This wall closes the rear end of a robot's base and carries two brackets that anchor it to the floor.

Take the floor and the base's centre line as datum. The side plates' inner faces are 320 mm to either side, and the deck's underside is 115 mm up. The side plates end flush with the wall's outer face. Each bracket is 6 mm thick, 84 mm wide and 58 mm high, and stands on the floor. Its four M8 screws, at 46 mm across and 22 mm in height, are centred 287 mm from the middle and 35 mm up.

When the arm brakes its turn, 1,280 N·m twists the base. Over the 1.59 m between front and rear brackets that is 800 N sideways at this end, 400 N a bracket. The brackets come off whenever the station is moved, and there is no getting at nuts inside. The wall also serves as ballast: 10 kg or more. Yearly need: 250.

With no access from inside, the bracket screws need their threads in the wall itself. I use 20 mm S235 plate, laser-cut to 640 × 115 mm, so that it fills the opening between the side plates and under the deck. It is welded in and painted with the base. Each bracket reaches 329 mm from the middle, 9 mm past the wall's end, so the outer seam to the side plate is ground flush over the lowest 60 mm before painting; otherwise the bracket would rock on the weld.

Eight M8 threads go right through, four for each bracket. An M8 × 16 screw passes the 6 mm bracket and holds in 10 mm of steel, more than its own diameter. The load is small: 400 N over four screws is 100 N each in shear. Repeated loosening matters more, and steel threads of that length stand it.

The thickness also supplies the ballast, as the piece weighs 11.5 kg. The wall has no other openings.

CAD program (build123d, mm):

```python
"""Rear wall, drawn lying on its outer face: x runs from the base's centre line, y is the height above the floor."""

from build123d import *

BASE_H = 135
BASE_W = 680
PLATE = 20
WALL_H, INNER_W = BASE_H - PLATE, BASE_W - 2 * PLATE
BRACKET_SCREWS = (46, 22)
BRACKET_Z = 35
REAR_BRACKET_X = 287
DOWN = (Align.CENTER, Align.CENTER, Align.MAX)
SIDES = (1, -1)


def grid_of(pitches, x=0, y=0, z=0, counts=(2, 2), facing=Pos()):
    (dx, dy), (nx, ny) = pitches, counts
    return [Pos(x + (i - (nx - 1) / 2) * dx, y + (k - (ny - 1) / 2) * dy, z) * facing for i in range(nx) for k in range(ny)]


def drill(places, d, depth):
    with Locations(*places):
        Cylinder(d / 2, depth, align=DOWN, mode=Mode.SUBTRACT)


def bracket_screws(x, z):
    return grid_of(BRACKET_SCREWS, x, BRACKET_Z, z)


with BuildPart() as p:
    Box(INNER_W, WALL_H, PLATE, align=(Align.CENTER, Align.MIN, Align.MIN))
    for side in SIDES:
        drill(bracket_screws(side * REAR_BRACKET_X, PLATE), 8, PLATE)

result = p.part
```
